Design the driven pulley of an ice shaver. It turns a 25 mm spindle that also slides up and down through it.

Heights are from the underside of its bearing, a 6007 (35 x 62 x 14 mm) whose outer ring is held in a casting. The belt, five PJ ribs and 11.7 mm wide, runs at 25 mm height from a 24 mm grooved pulley at 1,720 rpm, 188 mm away. We want 200 to 250 rpm. Torque is 4 Nm, with snags of 8 Nm.

Two opposed keys, 5 x 7 x 25 mm, drive the spindle. They are centred at 40 mm height with their outer faces 14.8 mm from the axis, each held by an M3 screw from outside. A cap on the spindle lands on this part at 54 mm with up to 300 N.

Screws below, at 36 and 78 mm radius, must be reachable from above with the pulley in place. We build 3,000 machines a year.

At 3,000 a year a die-cast A380 blank pays, with only seats, rim, hub and bore turned.

The rim is 192 mm across, which gives about 7.7:1 at the belt's cord line, or 223 rpm. It is plain, because the belt wraps 234° of it. Flanges 2.5 mm high keep the belt on a 13 mm face.

The web is 3 mm thick. Four oval windows span radii from 29 to 89 mm, so a driver reaches both rings of screws. About 20 mm of web remains between them, and their edges have 8° of draft.

A 35.01 mm journal presses into the bearing against a shoulder, with a circlip groove below. The hub's 25 mm bore guides the spindle over 26 mm; below that it is relieved.

Both keyways are broached right through. At 8 Nm their walls carry about 5 MPa. Cross holes take the key screws, and the hub's flat top is the cap's landing.

The model, in CadQuery:

```python
"""Large pulley. Its origin is the bearing's underside."""

import cadquery as cq

BEARING_D = 35
BEARING_W = 14
BEARING_Z = 591
PULLEY_R, PULLEY_RIM_R, PULLEY_WEB, HUB_D, HUB_TOP, JOURNAL_END, BELT_Z, WINDOW_DRAFT = 96, 98.5, 3, 36, 645, 6, 616, 8
KEY_W = 5
KEY_Z = 631
KEY_OUT = 14.8
SPINDLE_D = 25


def web_corners(*radii):
    """A filter for the circular edges of these radii on the faces of the web."""
    return lambda e: (
        e.geomType() == "CIRCLE"
        and abs(abs(e.Center().z - mid) - web) < 0.01
        and any(abs(e.radius() - radius) < 0.01 for radius in radii)
    )


mid, top, bore, journal, hub = BELT_Z - BEARING_Z, HUB_TOP - BEARING_Z, SPINDLE_D / 2, BEARING_D / 2 + 0.005, HUB_D / 2
r, rim, web, shoulder = PULLEY_R, PULLEY_RIM_R, PULLEY_WEB / 2, journal + 2

lower = [(journal - 0.5, -JOURNAL_END), (journal, 1 - JOURNAL_END), (journal, -1.6), (journal - 1, -1.6), (journal - 1, 0), (journal, 0), (journal, BEARING_W), (shoulder, BEARING_W)]
outer = [(rim, mid - 8), (rim, mid - 6.5), (r, mid - 6.5), (r, mid + 6.5), (rim, mid + 6.5), (rim, mid + 8)]
upper = [(hub + 0.55, mid + 6), (hub, mid + 6), (hub, top), (bore, top), (bore, mid + 3)]

pulley = (
    cq.Workplane("XZ")
    .polyline([*lower, (shoulder + 0.2, mid - web), (r - 4, mid - web), (r - 3.5, mid - 8), *outer, (r - 3.5, mid + 8), (r - 4, mid + web), (hub + 0.7, mid + web),
               *upper, (bore + 1.2, mid + 3), (bore + 1.9, -JOURNAL_END)])
    .close()
    .revolve(360, (0, 0, 0), (0, 1, 0))
    .edges().filter(web_corners(r - 4)).fillet(2)
    .edges().filter(web_corners(shoulder + 0.2, hub + 0.7)).fillet(1.5)
)

windows = (
    cq.Workplane("XY", origin=(0, 0, mid))
    .polarArray(59, 0, 360, 4)
    .ellipse(30, 33)
    .extrude(3, taper=-WINDOW_DRAFT)
)
pulley = pulley.cut(windows).cut(windows.mirror("XY", (0, 0, mid)))

keyways = cq.Workplane("XY").box(2 * KEY_OUT, KEY_W, 200)  # both keyways, broached
cross_hole = cq.Workplane("YZ", origin=(0, 0, KEY_Z - BEARING_Z)).circle(1.7).extrude(HUB_D / 2 + 1, both=True)

result = pulley.cut(keyways).cut(cross_hole)
```
